This part carries a server blade's ejector lever and the button that locks it.

Datum: the lever's axis; x right, y rearward, heights from the tray wall's inner face.
- Carry two castings, 5 mm thick, with bores of 7.25 mm at the top that narrow 1.5° per side: lever at (0, 0), button at (29.5, 23).
- Stop the shut lever's flat back at y 5.5. Stop it at 75° open, where its flank runs from (4.8, 3.4) to (0, 10.3).
- Hold a 3 mm ball plunger facing forward at x 8, height 2.7.
- Back the button's spring, 4.5 mm in diameter, at x 40.5, y 13.5. Stop the button's left face at x 25.5, and its right side at x 40.5, near y 0, when it is pressed 6°.
- Countersunk M3 screws enter from below, through the 1 mm tray wall, at both axes and at (6.5, 24). Their heads reach through the wall. One more passes through at (17.5, 24) into a steel shelf at height 6.6.
- Lever axis load: 162 N.
- Room: x to 42.5, y to 30.5.
- 20,000 a year.

Journals, stops and spring seat must keep their places relative to each other, so I put them all in one zinc die casting, a 1.2 mm plate with everything hanging below it.

The journals are 7 mm at the plate and taper 1.5°, which gives the castings 0.25 mm of play. They reach down to the tray wall, and a screw through each clamps them there, so the load is held at both ends. Even as a free stub the lever's journal would see only 162 × 2.7 / 32.5 = 13 MPa.

A 1.6 mm wall stops the shut lever. At the left it thickens to 4.8 mm, where its slanted end meets the open lever's flank and where the plunger sits. The plunger's hole is drilled to 2.95 mm for a press fit. The same wall turns rearward to stop the button, and a wall along the right edge backs the spring and stops the pressed button, with a small ledge beside the spring.

The three M3 threads are cut after casting. Their holes are cored to 2.2 mm at the mouth and narrow to 1.9 mm, so they are drilled to 2.5 mm before tapping.

CAD program (CadQuery, mm):

```python
"""Lever bracket. The lever's axis stands at x 9.5, y 18.5, and the tray wall's inner face lies at z 1."""

import math

import cadquery as cq

CAST_DRAFT = 1.5
M3_CLEAR = 3.4
WIDTH = 52
SHEET = 1
PIVOT, HUB_R, JOURNAL_D, SWING = (9.5, 18.5), 5.5, 7, 75
BRACKET_Z = (6.4, 7.6)
BRACKET_END = 47
CLAW_X = -2.4
CLAW_Y = (16.6, 19.2)
ARM_Y = PIVOT[1] + HUB_R
CLAW_BACK = [(7.5, ARM_Y), (CLAW_X + 2, CLAW_Y[1] + 2)]
RELEASE_PIVOT = (39, 41.5)
RELEASE_SPRING_X = (39.5, 50)
RELEASE_SPRING_AT = (32, 3.7)
KICK_AT = (17.5, ARM_Y, 3.7)
BRACKET_SCREWS, SHIELD_SCREW = [PIVOT, RELEASE_PIVOT, (16, 42.5)], (27, 42.5)
RELEASE_SPRING = (4.5, 0.6, RELEASE_SPRING_X[1] - RELEASE_SPRING_X[0])


def at_z(z):
    return cq.Workplane("XY", origin=(0, 0, z))


def span(size, middle=0):
    return middle - size / 2, middle + size / 2


def swing(point):
    """A point of the lever, turned about the pivot to where it is when the lever is open."""
    x, y = point[0] - PIVOT[0], point[1] - PIVOT[1]
    c, s = math.cos(math.radians(-SWING)), math.sin(math.radians(-SWING))
    return PIVOT[0] + x * c - y * s, PIVOT[1] + x * s + y * c


as_cast = False

(under, top), wall, side, rest = BRACKET_Z, 1.6, RELEASE_SPRING_X[1], RELEASE_SPRING_X[0] - 4.5  # rest: the button lies on this face
root, tip = [swing(p) for p in CLAW_BACK]  # the claw meets this face when the lever is open
corner = root[0] + (ARM_Y - root[1]) * (tip[0] - root[0]) / (tip[1] - root[1])
a, b = span(6, KICK_AT[0])
pocket = RELEASE_SPRING_AT[0] + RELEASE_SPRING[0] / 2 + 0.3

# The plate: the third number rounds that corner
outline = [(4, 13, 5.4), (15, 13, 3), (16, 17.6, 1), (WIDTH, 17.6, 0.5), (WIDTH, BRACKET_END, 1), (4, BRACKET_END, 2)]
bracket = at_z(under).polyline([(x, y) for x, y, r in outline]).close().extrude(top - under)
for x, y, r in outline:
    nearest = cq.selectors.NearestToPointSelector((x, y, (under + top) / 2))
    bracket = bracket.edges("|Z").edges(nearest).fillet(r)

# Walls and bosses under the plate
arm_wall = (
    at_z(under)
    .polyline([
        (corner, ARM_Y), (a, ARM_Y), (a, ARM_Y + 0.7), (b, ARM_Y + 0.7), (b, ARM_Y), (rest, ARM_Y),
        (rest, 34), (rest - wall, 34), (rest - wall, ARM_Y + wall), (b, ARM_Y + wall), (b, tip[1]), tip,
    ])
    .close()
    .extrude(SHEET - under, taper=CAST_DRAFT)
)
side_wall = (
    at_z(under)
    .polyline([
        (side, 18.1), (WIDTH, 18.1), (WIDTH, BRACKET_END - 1), (side, BRACKET_END - 1),
        (side, pocket + wall), (side - 4, pocket + wall), (side - 4, pocket), (side, pocket),
    ])
    .close()
    .extrude(1.5 - under, taper=CAST_DRAFT)
)
journals = at_z(under).pushPoints(BRACKET_SCREWS[:2]).circle(JOURNAL_D / 2).extrude(SHEET - under, taper=CAST_DRAFT)
bosses = at_z(under).pushPoints([BRACKET_SCREWS[2], SHIELD_SCREW]).circle(8.4 / 2).extrude(SHEET - under, taper=CAST_DRAFT)
bracket = bracket.union(arm_wall).union(side_wall).union(journals).union(bosses)

# Screw holes
d, draft = (2.3, CAST_DRAFT) if as_cast else (3, 0)  # M3
screw_holes = at_z(0).pushPoints(BRACKET_SCREWS).circle(d / 2).extrude(top, taper=draft)
shield_hole = at_z(0).pushPoints([SHIELD_SCREW]).circle((M3_CLEAR + 0.4) / 2).extrude(top, taper=CAST_DRAFT)
countersinks = at_z(SHEET).pushPoints([*BRACKET_SCREWS, SHIELD_SCREW]).circle(5 / 2).extrude(1, taper=45)
bracket = bracket.cut(screw_holes).cut(shield_hole).cut(countersinks)

if not as_cast:
    # faces the front: a positive depth runs forward
    kick_hole = cq.Workplane("XZ", origin=(0, ARM_Y, 0)).pushPoints([KICK_AT[::2]]).circle(2.95 / 2).extrude(-6)
    bracket = bracket.cut(kick_hole)

result = bracket
```
